Riding on one of three notched discs, this feeler decides whether a stamp's counting pawl may drop in; it swings with the pawl on a common axis and slides sideways along it. From that axis (y back, z up, in mm) the discs are 14.3 in radius round y 13.0, z −13.4, 0.7 thick and 1.54 apart, with shallow notch floors met at y 1.4, z −20.1, where the pawl, 19.3 long, must be held clear of its own 0.7 deep notches. At each print the discs sink 30 mm from there, not straight down z but 10° toward the back, so that they end 5.2 mm further back, and rise again the same way, and on their way up the feeler turns the chosen one on by a notch. Two 2 mm dowels, on the axis and at y −5.8, z −7.6, must stay fixed in the feeler and slide in the pawl, which presses with 20 N mm; a 1 mm thick leg at y −12 to −8.9, reaching down from z −6.5, shifts it. Bores this small can't be ground after hardening, and 20,000 are needed a year.

The tip rubs on hardened discs whenever numbers repeat, so I choose 42CrMo4, metal injection moulded, drilled and hardened. Since the bores can't be ground to a press fit, they are 2.05 mm and the dowels are bonded in.

The finger is set so that on a shallow floor it holds the pawl 3° out. That is 1.0 mm at the pawl's tip, enough to clear a 0.7 mm notch. It is 1 mm wide at most; the discs on either side of the chosen one are 2.4 mm apart, which leaves 0.7 mm each way.

The body is 2.5 mm wide, but the hub on the axis is 5 mm long, to help keep the long dowel square. It can't do so alone: with 0.045 mm of play in the bore, the dowel, which stands out 23 mm, could lean 0.045 / 5 × 23 = 0.2 mm at its end, and the pawl's 2.1 mm bores give only 0.1 mm. So both dowels must be held in a jig while the bond sets. The second dowel has only the 2.5 mm and carries 20 / 9.6 = 2 N from the pawl's spring. Two prongs, 1.1 mm apart, reach forward round the leg.

The part in CadQuery (millimetres):

```python
"""Feeler.

The axis that it swings on lies at y 9.2, z -6.3, and x = 0 is the middle of the 2.5 mm body.
y and z run as in the text above; they lean 10 degrees back from the stamp's upright.
"""

from math import cos, hypot, radians, sin
import cadquery as cq

DRAFT = 0.6
TOP = 74.5
GUIDE_X = 26
AXIS_Y, AXIS_Z = 4.5, 45
DISC_R = 14.3
DISC_NOTCH = 0.9
FEELER_AT = -20
PAWL_PIVOT = (-10.5, 15.5)
PAWL_KEY = (-17.5, 9)
HUB_R = 2.2
KEY_R = 1.8
FINGER_W = 1
HOLD_OFF = 3
FEELER_W = 2.5
FEELER_HUB_L = 5
PIVOT_HOLE = 2.05
FLAP_Y, FLAP_Z, TILT = -14, 68.3, 10
SLIDE_T = 1


def polar(r, angle):
    return -r * cos(radians(angle)), r * sin(radians(angle))


def turned(point, angle, about=(0, 0)):
    x, y = point[0] - about[0], point[1] - about[1]
    c, s = cos(radians(angle)), sin(radians(angle))
    return about[0] + x * c - y * s, about[1] + x * s + y * c


FEELER_TIP = turned(polar(DISC_R - DISC_NOTCH, FEELER_AT), HOLD_OFF, PAWL_PIVOT)


def in_flap(y, z):
    """A point of the upright stamp, in the feeler's leaning y and z."""
    return turned((y - FLAP_Y, z - FLAP_Z), TILT)


def on_flap(point):
    """The same for a point measured from the discs' centre."""
    return in_flap(point[0] + AXIS_Y, point[1] + AXIS_Z)


def along(point, distance, angle):
    return point[0] + polar(distance, angle)[0], point[1] + polar(distance, angle)[1]


def side_view(x, length):
    """A workplane for side views, from which a body of this length is centred on x."""
    return cq.Workplane("YZ", origin=(x - length / 2, 0, 0))


def rib(corners, x, width, root, taper=DRAFT):
    """A rib with this side view, which narrows both ways from the mould's parting at y = root.

    The corners are (y, z) or (y, z, radius).
    """
    side = side_view(0, 2 * GUIDE_X).polyline([c[:2] for c in corners]).close().extrude(2 * GUIDE_X)
    for y, z, radius in (c for c in corners if len(c) > 2):
        side = side.edges(cq.selectors.NearestToPointSelector((0, y, z))).fillet(radius)
    blank = (
        cq.Workplane("XZ", origin=(x, root, 0))
        .rect(width, TOP)
        .extrude(15, taper=taper)
        .mirror("XZ", (0, root, 0), union=True)
    )
    return blank.intersect(side)


HUB, KEY = on_flap(PAWL_PIVOT), on_flap(PAWL_KEY)


def finger(tip, out=0.0):
    """Side view of a finger that reaches round the ratchet's teeth, so many degrees further out than the tip given. The tip has a flat land."""
    tip = along(turned(tip, -out, PAWL_PIVOT), 0.06, 45)
    knee, bend = [turned(c, -out / 2, PAWL_PIVOT) for c in ((-19.5, 1.5), (-17.1, 2.8))]
    y, z = PAWL_KEY
    return [on_flap(c) for c in ((y - 1.5, z), knee, along(tip, 0.3, 5), tip, along(tip, 0.45, 74), bend, (y + 1.5, z))]


FEELER_SIDE = finger(FEELER_TIP)


def arm(width):
    """Arm of the feeler, from its pivot to the key pin."""
    dy, dz = KEY[0] - HUB[0], KEY[1] - HUB[1]
    length = hypot(dy, dz)
    across = (-dz / length, dy / length)
    web = [
        (c[0] + across[0] * w, c[1] + across[1] * w)
        for c, w in ((HUB, 1.2), (KEY, 1.2), (KEY, 0.1 - KEY_R), (HUB, 0.1 - HUB_R))
    ]
    body = side_view(0, width).polyline(web).close().extrude(width)
    return body.union(side_view(0, width).center(*KEY).circle(KEY_R).extrude(width))


def pinned(body, diameters):
    for centre, d in zip((HUB, KEY), diameters):
        body = body.cut(side_view(0, 2 * GUIDE_X).center(*centre).circle(d / 2).extrude(2 * GUIDE_X))
    return body


FEELER_HOLES = (PIVOT_HOLE, PIVOT_HOLE)
machined = True

(y, z), gap = KEY, SLIDE_T + 0.1

# long seat for the pawl's pivot
hub = (
    side_view((FEELER_W - FEELER_HUB_L) / 2, FEELER_HUB_L)
    .center(*HUB)
    .circle(HUB_R)
    .extrude(FEELER_HUB_L)
)
body = arm(FEELER_W).union(hub).union(rib(FEELER_SIDE, 0, FINGER_W, y))
for side in (1, -1):  # the fork that the slide's leg stands in
    body = body.union(
        rib(
            [(y, z - KEY_R + 0.1), (y, z + KEY_R - 0.1), (y - 5.8, z + KEY_R - 0.2, 0.5), (y - 5.8, z - KEY_R + 0.2, 0.5)],
            side * (FEELER_W + gap) / 4, (FEELER_W - gap) / 2, y, 0.5,
        )
    )

result = pinned(body, FEELER_HOLES) if machined else body
```
